Two equal frames, one before and one behind the middle, carry a drone's batteries to the left and right of its tanks. We need 400 a year. Clamps under the hub grip a straight 22.2 mm round member that runs across. They are 24 mm long and centred 160 mm to either side of the middle.

A battery cage hangs on the outer face on each side. Its 5 mm studs sit 207 and 245 mm below the clamped member's axis, measured along the cage's back, which leans 2.5 degrees outward toward the bottom. That line meets the axis's height 232 mm from the middle. Each stud wears a 7.94 mm sleeve, which takes its nut's pull. Allow 5 kg a side for battery and cage, centred 290 mm out; they see 3.4 g at full thrust with empty tanks. The tanks reach 192 mm from the middle. It gets wet with chemicals.

One tube bent twice does the whole job with no weld, so I bend 22.2 x 1.5 mm 6061 tube into a hoop. It is bent in the softer T4 temper, so that it doesn't crack, and aged to T6 afterwards.

Each frame takes half of 5 kg at 3.4 g, about 83 N a side. That acts 118 mm outside the clamp and makes 9.8 N m. With a section modulus of 474 mm³ the tube sees 21 MPa, which leaves room for rough landings.

The bends have a 45 mm radius. They start 178 mm from the middle, 6 mm outside the clamps, which therefore grip straight tube. The posts lean out 2.5 degrees with the cages and stay more than 20 mm clear of the tanks.

Two 8.1 mm holes go right through each post for the studs' sleeves. The posts are 280 mm long, 35 mm past the lower hole. Powder coating protects the outside. The holes are plugged while it is sprayed and baked, because a coat of 0.08 mm on their walls would use up the 0.16 mm of play that the sleeves have.

CAD program (CadQuery, mm):

```python
"""Battery hoop. z is the height above the floor that the drone stands on; the clamped member's axis lies at 472."""

import cadquery as cq

ARM_Z = 516
BRACKET_LOW = -27
PLATE_T = 3
LOWER_TOP = ARM_Z + BRACKET_LOW
LEG_D = 22.225
LEG_WALL = 1.5
HOOP_BEND_R = 45
CLAMP_H = 14
HOOP_Z = LOWER_TOP - PLATE_T - CLAMP_H
POST_X, POST_LEAN, POST_L = 221, 2.5, 280
CAGE_DROP = 267
CAGE_BOLT_ZS = (22, 60)
CRUSH_HOLE = 8.1


def both_sides(half):
    """Corners of the half at +x, followed by their mirror image."""
    return half + [(-c[0], *c[1:]) for c in half[::-1] if c[0]]


def bent_tube(corners, radius, d, wall):
    path = cq.Wire.makePolygon([cq.Vector(*c) for c in corners]).fillet(radius)
    start = cq.Plane(origin=corners[0], normal=cq.Vector(*corners[1]) - cq.Vector(*corners[0]))
    return cq.Workplane(start).circle(d / 2).circle(d / 2 - wall).sweep(path)


POST = cq.Location((POST_X, 0, HOOP_Z), (0, 1, 0), -POST_LEAN)  # z runs up the right post
POST_PATH = both_sides([(POST * cq.Location((0, 0, z))).toTuple()[0] for z in (-POST_L, 0)])
CAGE_AT = POST * cq.Location((LEG_D / 2, 0, -CAGE_DROP), (0, 1, 0), 90)  # z points out of the post, x down it

post_holes = (
    cq.Workplane(cq.Plane(CAGE_AT))
    .pushPoints([(-z, 0) for z in CAGE_BOLT_ZS])
    .circle(CRUSH_HOLE / 2)
    .extrude(-LEG_D)
)

hoop = (
    bent_tube(POST_PATH, HOOP_BEND_R, LEG_D, LEG_WALL)
    .cut(post_holes)
    .cut(post_holes.rotate((0, 0, 0), (0, 0, 1), 180))
)

result = hoop
```
